Stiffeners are needed under the steel deck of a lifting robot, four in each, 600 a year. They run across, between two lengthwise ribs whose inner faces are 504 mm apart, and are welded to those and to the 4 mm deck plate above.

The deck rests on four load cells, 192 mm to either side of the centre line. The two middle stiffeners are also welded to the steel blocks that stand on these cells; the foremost and the rearmost are carried by the lengthwise ribs alone. Take 4.6 kN pressing on one stiffener at mid-width as the worst case. Electronics lie beneath the lowered deck, so keep within 80 mm of its underside.

A 3 mm sensor lead runs along the deck's underside, 140 mm from the centre line. It has to pass the foremost stiffener. I would like a single piece for all four places, whichever way round the welder picks it up.

The foremost and rearmost stiffeners span the full 504 mm between the lengthwise ribs, where 4.6 kN in the middle gives 4.6 x 504 / 4 = 580 N m. The two at the load cells span only 384 mm and see less. A flat strip on edge is the lightest answer. At 70 x 4 mm its modulus is 3,270 mm³ and the stress 177 MPa, without counting the deck plate that helps it. S355 leaves ample margin, and 10 mm of the permitted height stays free.

For the lead I cut a notch into the upper edge, 10 mm wide and 6 mm deep, with rounded corners. It lies 140 mm out, where the moment is only 2.3 x 112 = 258 N m, so the remaining 64 mm of height sees about 94 MPa.

There is a notch on each side of the middle, which makes the strip symmetrical. It can be turned round, and the three places without a lead take the same piece.

The strip is 504 mm long and laser cut, notches included.

The model, in CadQuery:

```python
"""Cross rib."""

import cadquery as cq

THIN = 4
EDGE_LEAD_X = 140
RIB_H = 70
LIP_X = 256
SIDES = (1, -1)


def windows(width, height, r, points):
    """Rounded windows."""
    return (
        cq.Workplane("XY")
        .pushPoints(points)
        .rect(width, height)
        .extrude(THIN)
        .edges("|Z")
        .fillet(r)
    )


def rib(length, notches):
    strip = cq.Workplane("XY").box(length, RIB_H, THIN, centered=(True, False, False))
    return strip.cut(windows(10, 12, 3, [(x, RIB_H) for x in notches]))


def make_cross_rib():
    """Notched for the sensor lead. Drawn lying flat: x from the centre line, y up from the strip's lower edge."""
    return rib(2 * (LIP_X - THIN), [s * EDGE_LEAD_X for s in SIDES])


result = make_cross_rib()
```
